Between the two glazed doors of a china cabinet stands a post, from the waist rail at 806 mm above the floor to the head rail at 1,831 mm, both of them 19 mm thick cherry. The doors leave 22 mm open between them and each must lap the post by 7 mm; a 15 N magnetic catch for each door is screwed to its back, with 3 x 16 mm screws 9 mm either side of the centre line and 12 mm above and below a height of 1,190 mm, through a 3 mm flange. The owner has to take the post out with ordinary hand tools from inside the cabinet, and put it back, whenever a glass shelf 886 mm wide goes in or out through the 688 mm opening. One hundred are needed yearly.

The width follows from the doors: 22 mm in view plus two laps of 7 makes 36 mm. The post is a planed cherry board 1,024.5 mm long and 19 thick, flush with the rails. The gap between them is 1,025 mm; a post of that length would have no play and could jam when the owner takes it out or puts it back. It stands on the waist rail, and the 0.5 mm of play is left under the head rail.

Glue or dowels would trap it, so each end has two pocket holes, drilled from the back in a jig and leaning 15 degrees. They are 16 mm apart: one screw would let the post turn. The 9.5 mm pockets leave 6.5 mm of wood between them and about 5 mm at each side. A 4.2 x 32 screw seats 17 mm from the post's end, which puts 15 mm into the waist rail and, across the play, 14.5 mm into the head rail.

When a catch lets go, 15 N pulls the post forward 384 mm above its lower end. Taken as simply supported, it bends about 1.4 mm and springs back.

The four catch pilots go 14 mm deep from the back, so the front stays whole.

CAD program (FreeCAD, mm):

```python
"""Upper centre stile, the post between the glazed doors. z = 0 is its lower end, 806 mm above the floor; y = 0 is its front face."""

from math import cos, radians, sin, tan
import FreeCAD as App
import Part
from FreeCAD import Vector

OPENING = 344
CENTRE_W = 36
BOARD = 19
POCKET_D, POCKET_L, POCKET_SEAT, POCKET_LEAN = 9.5, 40, 17, 15  # the upper centre stile is pocket-screwed, and comes out for the glass shelves
UPPER = (799, 1838)  # lower and upper edge of the glazed doors, above the floor
DOOR_W = 340
OVERLAP = 7
PLAY = 0.5  # left under the head rail, so that the post comes out and goes back by hand
KNOB_Z = 1230
CATCH_DROP = 40
SMALL = (3, 16)
POCKET = (4.2, 32)
POCKET_CONE = (POCKET_D / 2 - 0.95 * POCKET[0]) * tan(radians(31))  # the screw's head seats so far down the drill's cone
DOOR_X = OPENING + OVERLAP
REAR = Vector(0, 1, 0)

bottom = UPPER[0] + OVERLAP
length = UPPER[1] - OVERLAP - bottom - PLAY

result = Part.makeBox(CENTRE_W, BOARD, length, Vector(-CENTRE_W / 2, 0, 0))
holes = []

# pocket holes, two at each end, leaning out through the rear face
for z, way in ((0, 1), (length, -1)):
    lean = Vector(0, sin(radians(POCKET_LEAN)), way * cos(radians(POCKET_LEAN)))
    for x in (-8, 8):
        seat = Vector(x, BOARD / 2, z) + lean * (POCKET_SEAT + POCKET_CONE)
        holes += [
            Part.makeCylinder((POCKET[0] + 0.2) / 2, POCKET_L, seat, -lean),
            Part.makeCone(POCKET_D / 2, 0, POCKET_D / 2 / tan(radians(118 / 2)), seat, -lean),
            Part.makeCylinder(POCKET_D / 2, POCKET_L, seat, lean),
        ]

# pilots for the two door catches, whose flanges stand 3 off the rear face
catch_x = DOOR_X - DOOR_W - 2
catch_z = KNOB_Z - CATCH_DROP - bottom
for x in (-catch_x, catch_x):
    for z in (catch_z - 12, catch_z + 12):
        holes.append(Part.makeCylinder(round(0.7 * SMALL[0], 1) / 2, SMALL[1] + 1, Vector(x, BOARD + 3, z), -REAR))

result = result.cut(holes).removeSplitter()
Part.show(result)
```
